The dirt basket of a pool robot: water enters from below and leaves through mesh, and the owner lifts it out to empty it.

Datum in mm: x from the centre plane, y from the front axle, z from the floor.

- Inlet: a collar, x ±77.5, y 30.5 to 67.5, up to z 30, round a slot of x ±75, y 33 to 65.
- Rests at z 22. It lifts through an opening with a half width of 102 at y 14, 110 at y 47 and 121 at y 112, which runs on rearward. Behind the basket, the motor housing's flange begins at y 130.5 and, from z 137 up, the tail's float at y 130.
- Mesh comes in panels of 60 × 102 × 0.4.
- A rubber flap, fixed by five 4 mm studs at y 34.5, x 0, ±33, ±66, closes the inlet inside.
- A separate lid closes the top at z 152. Its hooks, 12 wide, catch at y 86 on both sides, at z 136.
- At least 2 litres; 15 m³/h; 1 kg of wet leaves; chlorine. 20,000 a year.

Polypropylene shrugs off chlorine and knocks, and can be moulded straight over the mesh, which saves frames and glue.

The basket is 206 mm wide, 108 long and 130 high, with 2 mm walls and 1° of draft. Front corners of 34 mm radius give it play in the opening where that narrows. It holds about 2.4 litres.

Seven windows of 50 × 92 mm leave 5 mm of each mesh panel embedded all round. There are three behind, two in front and one at each side: 322 cm² in all. At 15 m³/h, 4.2 litres a second, water crosses them at only 0.13 m/s, so leaves aren't pressed hard on the mesh.

A chimney fits over the inlet's collar with 0.4 mm of play and rises to z 52. Dirt settles round it, below the opening, and stays there when the basket is lifted. The flap's five holes are in its top.

A lug on each side, its underside at z 136.2, takes the lid's hook.

CAD program (build123d, mm):

```python
"""Basket."""

import math
from build123d import *

def tan(angle):
    return math.tan(math.radians(angle))


def polar(r, angle, about=(0, 0)):
    return about[0] + r * math.cos(math.radians(angle)), about[1] + r * math.sin(math.radians(angle))


WALL = 2.5
DRAFT = 0.6
SIDES = (1, -1)
INLET = (75, 33, 65)
STUD = (4, 5.6, 2.4)
BASKET, BASKET_Z, BASKET_WALL, BASKET_CORNERS = (103, 19, 127), (22, 152), 2, (34, 8)
WINDOW, WINDOW_Z, MESH, MESH_R, WINDOW_PITCH, SIDE_WINDOW_Y = (50, 92), 83, (60, 102, 0.4), 5, 63, 86
CHIMNEY_TOP, FLAP_STUDS, FLAP_STUD_Y, FLAP_ROOT = 52, (-66, -33, 0, 33, 66), 34.5, 40
LATCH_X = 105
LATCH_Z = 136
HOOK_WIDTH = 12


def outline(points, radius=0):
    """A flat face with these corners, rounded."""
    face = Face(Wire.make_polygon(points))
    face = face if face.normal_at().Z > 0 else Face(Wire.make_polygon(points[::-1]))
    return face.fillet_2d(radius, face.vertices()) if radius else face


def oblong(x0, x1, y0, y1, radius=0):
    return outline([(x0, y0), (x1, y0), (x1, y1), (x0, y1)], radius)


def grown(face, by):
    return Face(face.outer_wire().offset_2d(by, kind=Kind.INTERSECTION)) if by else face


def prism(face, z0, z1, draft=0.0):
    """A face drawn from z0 to z1; it narrows on the way by the draft."""
    face = Pos(0, 0, z0) * (face if (face.normal_at().Z > 0) == (z1 > z0) else -face)
    return Solid.extrude_taper(face, (0, 0, z1 - z0), draft) if draft else Solid.extrude(face, (0, 0, z1 - z0))


def post(d, z0, z1, draft=DRAFT):
    """A round post or hole, d across at z0; it narrows toward z1 by the draft."""
    base, high = Plane((0, 0, z0), (1, 0, 0), (0, 0, z1 - z0)), abs(z1 - z0)
    return Solid.make_cone(d / 2, d / 2 - high * tan(draft), high, base) if draft else Solid.make_cylinder(d / 2, high, base)


def lengthwise(face, y0, y1, draft=0.0):
    """A front view, drawn as (x, z), carried from y0 to y1."""
    return Plane.XZ * prism(face, -y0, -y1, draft)


def pair(shape):
    return [shape, shape.mirror(Plane.YZ)]


def basket_plan(grow=0.0, radii=BASKET_CORNERS):
    half, front, rear = BASKET
    face = oblong(-half, half, front, rear)
    face = face.fillet_2d(radii[0], face.vertices().group_by(Axis.Y)[0])
    return grown(face.fillet_2d(radii[1], face.vertices().group_by(Axis.Y)[-1]), grow)


def basket_windows():
    """The middle of each window on the wall's inner face, z pointing into the basket."""
    half, front, rear = BASKET
    inward = BASKET_WALL + (BASKET_Z[1] - WINDOW_Z) * tan(1)
    places = [((k * WINDOW_PITCH, rear - inward), 270) for k in (-1, 0, 1)] + [((k * WINDOW_PITCH / 2, front + inward), 90) for k in SIDES]
    places += [((half - inward, SIDE_WINDOW_Y), 180), ((inward - half, SIDE_WINDOW_Y), 0)]
    return [Plane((*at, WINDOW_Z), (*polar(1, way + 90), 0), (*polar(1, way), tan(1))).location for at, way in places]


def latch_wide(section, width):
    return lengthwise(section, SIDE_WINDOW_Y - width / 2, SIDE_WINDOW_Y + width / 2)


half, front, rear = INLET
foot, top = BASKET_Z
lug = outline([(BASKET[0] - 1, LATCH_Z + 0.2), (LATCH_X - 0.3, LATCH_Z + 0.2), (LATCH_X - 0.3, LATCH_Z + 1.4), (BASKET[0] - 1, LATCH_Z + 6.4)])
chimney = oblong(-half - WALL - 0.4, half + WALL + 0.4, front - WALL - 0.4, rear + WALL + 0.4, 5)
with BuildPart() as basket:
    add(prism(basket_plan(), top, foot, 1))
    add(prism(basket_plan(-BASKET_WALL), top, foot + BASKET_WALL, 1), mode=Mode.SUBTRACT)
    add(prism(grown(chimney, BASKET_WALL), foot, CHIMNEY_TOP, 1))
    add([prism(chimney, foot, CHIMNEY_TOP - BASKET_WALL, 1), prism(oblong(2 - half, half - 2, FLAP_ROOT, rear, 3), CHIMNEY_TOP - 3, CHIMNEY_TOP)], mode=Mode.SUBTRACT)
    with Locations(*((x, FLAP_STUD_Y) for x in FLAP_STUDS)):
        add(post(STUD[0] + 0.1, CHIMNEY_TOP - BASKET_WALL, CHIMNEY_TOP, 0), mode=Mode.SUBTRACT)
    with Locations(*basket_windows()):
        add(prism(oblong(-WINDOW[0] / 2, WINDOW[0] / 2, -WINDOW[1] / 2, WINDOW[1] / 2, 4), 0, -3, -5), mode=Mode.SUBTRACT)
        add(prism(oblong(-MESH[0] / 2, MESH[0] / 2, -MESH[1] / 2, MESH[1] / 2, MESH_R), 0.2, -MESH[2]), mode=Mode.SUBTRACT)
    add(pair(latch_wide(lug, HOOK_WIDTH)))

result = basket.part
```
